- Fixed foot of a floor-standing robot arm that swivels on it; 200 a year.
- Datum: swivel axis, x forward, z from the underside.
- Below: steel plate with M20 threads at (±250, ±160) and (±210, ±210), Ø20 pins at (230, −185) and (−230, 185). The base must be levelled on it.
- Above: reducer on z 195, spigot Ø400 x 8, flange Ø466, sixteen M12 on Ø446.
- Cable sleeve on z 175: spigot Ø150, six M6 on Ø166.
- Rear: socket panel 240 x 274 at x −447, M6 at y ±110, z 23, 149, 275. Cables run from it to the axis.
- Stop dog on z 298, M12 pivot with Ø24 bush at (−395, 0). It must stop after 22° each way, pushed by 29 kN 125 from its pivot.
- The arm sweeps radii 242 to 284 above z 292, and radii 284 to 340 above z 323.
- Arm's zero: a Ø8 gauge pin drops through the arm into the housing's top at (−270, −40).
- Grease from the reducer gathers round the cable sleeve; an M10 x 1 fitting at (−100, 100), screwed in from below, drains it.
- Loads: 14,300 N m tilting, 7,800 N m about the axis.

The base links a round reducer, a flat plate and a cable room, and takes 14,300 N m of tilting. One ductile iron sand casting does all three; a weldment would need a rolled drum, a box and many ribs.

- The drum's wall is about 17 mm, with six inner ribs of 18 mm that carry the reducer's seat down to the foot.
- The foot is 680 x 500 x 40. A relief 200 wide and 8 deep crosses its middle, so it bears at both ends and can't rock on a high spot between them.
- Twelve M20 threads in the foot take levelling bolts.
- The rear housing has a mouth of 196 x 234 and opens into the drum, which gives the cables their way to the axis. Its top, at 288, stays under the sweeping arm.
- Two cast blocks on that top, up to 320, stop the dog. They begin outside radius 284, and the arm's wider part passes 3 mm above them. Their inner faces run from y ±45.8 to ±57.8 at the foot, so the dog meets them after 22°; 2.2 mm further out, they would stop it only after 23.2°.
- The reducer's seat, the sleeve's seat and the pin holes are H7.

The model, in CadQuery:

```python
"""Base."""

import math
import cadquery as cq


def polar(radius, angles, centre=(0, 0)):
    return [(centre[0] + radius * math.cos(math.radians(a)), centre[1] + radius * math.sin(math.radians(a))) for a in angles]


def circle_of(count, radius, first=0, centre=(0, 0)):
    return polar(radius, [first + 360 * k / count for k in range(count)], centre)


def four(u, v, centre=(0, 0)):
    return [(centre[0] + a * u, centre[1] + b * v) for a, b in ((1, 1), (-1, 1), (-1, -1), (1, -1))]


DRAFT = 1.2
LEAD_IN = 0.5
EDGE_BREAK = 0.5
PITCH = {3: 0.5, 4: 0.7, 5: 0.8, 6: 1, 8: 1.25, 10: 1.5, 12: 1.75, 16: 2, 20: 2.5}
PORT = 10
PORT_PITCH = 1
PORT_THREAD = 11
ZERO_PIN = 8
FOOT_LENGTH, FOOT_WIDTH, FOOT_HEIGHT, FOOT_CORNER, FOOT_RELIEF, SCALLOP_X, SCALLOP_R = 680, 500, 40, 32, 8, 288, 235
FOOT_NOSE = 60
FOOT_BOLTS = four(250, 160) + four(210, 210)
FOOT_PINS = [(230, -185), (-230, 185)]
FOOT_CLAMPS = four(305, 158)  # drain the feet's hollows, and take the fixture's screws
LEVELLING = four(310, 220) + four(260, 220) + four(285, 190)
BASE_PARTING, BASE_TOP, DECK, DECK_UNDER = 10, 195, 175, 148
DRUM = [(0, 20), (262, 20), (262, FOOT_HEIGHT), (247, FOOT_HEIGHT, 14), (243.5, BASE_TOP - 4, 4), (237, BASE_TOP - 4, 3), (233, BASE_TOP),
        (196, BASE_TOP), (194, DECK - 4, 6), (96, DECK - 4, 3), (94, DECK), (0, DECK)]
DRUM_ROOM = [(0, -1), (230, -1), (228, 120, 20), (190, DECK_UNDER, 12), (72, DECK_UNDER), (72, BASE_TOP), (0, BASE_TOP)]
BASE_RIBS = (22.5, 67.5, 112.5, -22.5, -67.5, -112.5)
HOUSING_END, HOUSING_HALF, HOUSING_TOP, HOUSING_FLANGE = -447, 123, 288, (21, 144)
HOUSING_MOUTH = (-98, 98, 32, 266)
DOG_PIVOT, DOG_SEAT, DOG_STOPS, DOG_SPIGOT = (-395, 0), 298, 320, 24
SWIVEL_ZERO, SWIVEL_DRAIN = (-270, -40), (-100, 100)
SWIVEL_BOLTS, SLEEVE_BOLTS = circle_of(16, 223, 11.25), circle_of(6, 83, 30)
PANEL_BOLTS = [(y, z) for y in (-110, 110) for z in (23, 149, 275)]
HOUSING_SPARES = [(y, z) for y in (-131, 131) for z in (23, 127, 171, 275)]
SWIVEL_SPIGOT, SLEEVE_SPIGOT = 400, 150


def outline(corners):
    """A polygon; a third number rounds that corner."""
    if sum(a[0] * b[1] - a[1] * b[0] for a, b in zip(corners, [*corners[1:], corners[0]])) < 0:
        corners = corners[::-1]
    points = [c[:2] for c in corners]
    sketch = cq.Sketch().polygon([*points, points[0]])
    for u, v, radius in (c for c in corners if len(c) > 2):
        sketch = sketch.vertices(cq.selectors.NearestToPointSelector((u, v, 0))).fillet(radius).reset()
    return sketch


def oblong(u0, u1, v0, v1, radius=0):
    return outline([(*p, radius) if radius else p for p in ((u0, v0), (u1, v0), (u1, v1), (u0, v1))])


def level(z):
    return cq.Workplane("XY", origin=(0, 0, z))


def prism(sketch, start, end, draft, edge=0):
    """Extrudes a sketch upward; edge rounds the rim of its top."""
    body = level(start).placeSketch(sketch).extrude(end - start, taper=draft)
    return body.faces(">Z").edges().fillet(edge) if edge else body


def spun(corners):
    """Revolves (radius, level) corners about Z."""
    plane = cq.Plane(origin=(0, 0, 0), xDir=(-1, 0, 0), normal=(0, 1, 0))
    return cq.Workplane(plane).placeSketch(outline(corners)).revolve(360, (0, 0, 0), (0, 1, 0))


def seat(d, top, floor, centre=(0, 0)):
    """The cutter of a seat, with its lead-in."""
    line = [(0, top), (d / 2 + LEAD_IN, top), (d / 2, top - LEAD_IN), (d / 2, floor), (0, floor)]
    return spun(line).translate((*centre, 0))


def tap_drill(d):
    return round(d - PITCH[d] + 0.01, 1)


def tapped(body, face, places, d, depth):
    """A tapped hole is drilled two pitches deeper."""
    body = body.copyWorkplane(face).pushPoints(places).hole(d, depth)
    return body.copyWorkplane(face).pushPoints(places).hole(tap_drill(d), depth + 2 * PITCH[d])


def foot_outline(z):
    """The foot's outline at a level, drawn in by the draft on both sides of the parting."""
    inset = abs(z - BASE_PARTING) * math.tan(math.radians(DRAFT))
    x, y = FOOT_LENGTH / 2 - inset, FOOT_WIDTH / 2 - inset
    cx, cy = FOOT_LENGTH / 2 - FOOT_CORNER, FOOT_WIDTH / 2 - FOOT_CORNER
    corner, nose = FOOT_CORNER - inset, FOOT_NOSE - inset
    # the nose is tangent to the foot's end and to the scallop
    nx = FOOT_LENGTH / 2 - FOOT_NOSE
    run = SCALLOP_X + SCALLOP_R - nx
    ny = math.sqrt((SCALLOP_R + FOOT_NOSE) ** 2 - run ** 2)
    turn = math.degrees(math.atan2(ny, run))
    return (
        level(z)
        .moveTo(x, cy)
        .threePointArc(*polar(corner, (45, 90), (cx, cy)))
        .lineTo(-cx, y)
        .threePointArc(*polar(corner, (135, 180), (-cx, cy)))
        .lineTo(-x, -cy)
        .threePointArc(*polar(corner, (225, 270), (-cx, -cy)))
        .lineTo(cx, -y)
        .threePointArc(*polar(corner, (315, 360), (cx, -cy)))
        .lineTo(x, -ny)
        .threePointArc(*polar(nose, (turn / 2, turn), (nx, -ny)))
        .threePointArc((SCALLOP_X - inset, 0), polar(nose, [-turn], (nx, ny))[0])
        .threePointArc(*polar(nose, (-turn / 2, 0), (nx, ny)))
        .close()
        .val()
    )


def base_skin():
    skin = spun(DRUM)
    sides = level(60).pushPoints([(0, 274), (0, -274)]).rect(600, 52).extrude(-60, taper=DRAFT)
    skin = skin.cut(sides)

    upper = cq.Solid.makeLoft([foot_outline(BASE_PARTING), foot_outline(FOOT_HEIGHT)], True)
    lower = cq.Solid.makeLoft([foot_outline(0), foot_outline(BASE_PARTING)], True)
    skin = skin.union(cq.Workplane(obj=upper).faces(">Z").edges().fillet(5))
    skin = skin.union(cq.Workplane(obj=lower))
    skin = skin.cut(level(-1).rect(200, 600).extrude(FOOT_RELIEF + 1, taper=20))
    hollow = spun([(0, -1), (18, -1), (18 - (FOOT_RELIEF + 1) * math.tan(math.radians(10)), FOOT_RELIEF), (0, FOOT_RELIEF)])
    for centre in FOOT_CLAMPS:
        skin = skin.cut(hollow.translate((*centre, 0)))

    # housing and its flange
    skin = skin.union(prism(oblong(HOUSING_END + 5, -236, -HOUSING_HALF, HOUSING_HALF, 12), BASE_PARTING, HOUSING_TOP, DRAFT, edge=5))
    skin = skin.union(prism(oblong(-300, -205, -HOUSING_HALF + 3, HOUSING_HALF - 3), 20, BASE_TOP - 10, DRAFT))
    skin = skin.union(prism(oblong(HOUSING_END - 20, HOUSING_END + HOUSING_FLANGE[0], -HOUSING_FLANGE[1], HOUSING_FLANGE[1]),
                            BASE_PARTING, HOUSING_TOP, DRAFT))
    skin = skin.cut(cq.Workplane("YZ", origin=(HOUSING_END, 0, 0)).rect(900, 900).extrude(-30))

    # the dog's seat
    top = 30 - (DOG_SEAT - HOUSING_TOP + 1) * math.tan(math.radians(5))
    boss = spun([(0, HOUSING_TOP - 1), (30, HOUSING_TOP - 1), (top, DOG_SEAT), (0, DOG_SEAT)])
    boss = boss.faces(">Z").edges().chamfer(EDGE_BREAK)
    skin = skin.union(boss.translate((*DOG_PIVOT, 0)))
    skin = skin.edges(cq.selectors.BoxSelector((-427, -32, HOUSING_TOP - 0.5), (-363, 32, HOUSING_TOP + 0.5), boundingbox=True)).fillet(5)

    for side in (1, -1):  # the dog's stops: their inner faces meet its edge at 22 degrees
        stop = outline([(-345, side * 45.8, 6), (-298, side * 57.8, 6), (-298, side * 110, 6), (-345, side * 110, 6)])
        skin = skin.union(prism(stop, HOUSING_TOP - 1, DOG_STOPS, 2, edge=3))
        foot = cq.selectors.BoxSelector((-350, side * 40, HOUSING_TOP - 0.5), (-293, side * 112, HOUSING_TOP + 0.5), boundingbox=True)
        skin = skin.edges(foot).fillet(5)
    return skin


def base_room():
    room = spun(DRUM_ROOM)
    rib = cq.Workplane("XZ").polyline([(150, 160), (150, 140), (222, 12), (240, 12), (240, 160)]).close().extrude(9, both=True)
    for angle in BASE_RIBS:
        room = room.cut(rib.rotate((0, 0, 0), (0, 0, 1), angle))
    mouth = (
        cq.Workplane("YZ", origin=(HOUSING_END - 1, 0, 0))
        .placeSketch(oblong(*HOUSING_MOUTH, 12))
        .extrude(-262 - (HOUSING_END - 1))
        .faces(">X").edges().fillet(10)
    )
    passage = cq.Workplane("YZ", origin=(-280, 0, 0)).placeSketch(oblong(-88, 88, HOUSING_MOUTH[2] + 2, 135, 14)).extrude(130)
    return room.union(mouth).union(passage)


piece = base_skin().cut(base_room())

# seats
piece = piece.cut(seat(SWIVEL_SPIGOT, BASE_TOP, 185))
piece = piece.cut(seat(SLEEVE_SPIGOT, DECK, DECK_UNDER - 1))
piece = piece.cut(seat(DOG_SPIGOT, DOG_SEAT, HOUSING_TOP, DOG_PIVOT))

# foot
foot_top = level(FOOT_HEIGHT)
piece = piece.copyWorkplane(foot_top).pushPoints(FOOT_CLAMPS).cskHole(9, 9 + 2 * EDGE_BREAK, 90)
piece = piece.copyWorkplane(foot_top).pushPoints(FOOT_BOLTS).cboreHole(22, 39, 1)
piece = piece.copyWorkplane(foot_top).pushPoints(FOOT_PINS).cskHole(20, 20 + 2 * EDGE_BREAK, 90)
piece = piece.copyWorkplane(foot_top).pushPoints(LEVELLING).hole(20)

# drum
piece = tapped(piece, level(BASE_TOP), SWIVEL_BOLTS, 12, 25)
piece = tapped(piece, level(DECK), SLEEVE_BOLTS, 6, 15)
drain = level(DECK_UNDER - 1).center(*SWIVEL_DRAIN)
piece = piece.cut(drain.circle(PORT / 2).extrude(PORT_THREAD + 1, combine=False))
drain = level(DECK_UNDER - 1).center(*SWIVEL_DRAIN)
piece = piece.cut(drain.circle((PORT - PORT_PITCH) / 2).extrude(DECK - DECK_UNDER + 1, combine=False))

# housing
housing_top = level(HOUSING_TOP)
piece = tapped(piece, housing_top, [DOG_PIVOT], 12, HOUSING_TOP - HOUSING_MOUTH[3])
piece = piece.copyWorkplane(housing_top).pushPoints([SWIVEL_ZERO]).cskHole(ZERO_PIN, ZERO_PIN + 2 * EDGE_BREAK, 90, 14)
housing_end = cq.Workplane(cq.Plane(origin=(HOUSING_END, 0, 0), xDir=(0, -1, 0), normal=(-1, 0, 0)))
piece = tapped(piece, housing_end, PANEL_BOLTS, 6, 12)
piece = tapped(piece, housing_end, HOUSING_SPARES, 6, 9)
piece = piece.copyWorkplane(housing_end).pushPoints(HOUSING_SPARES).cskHole(6, 6 + 2 * EDGE_BREAK, 90, 9)

result = piece
```
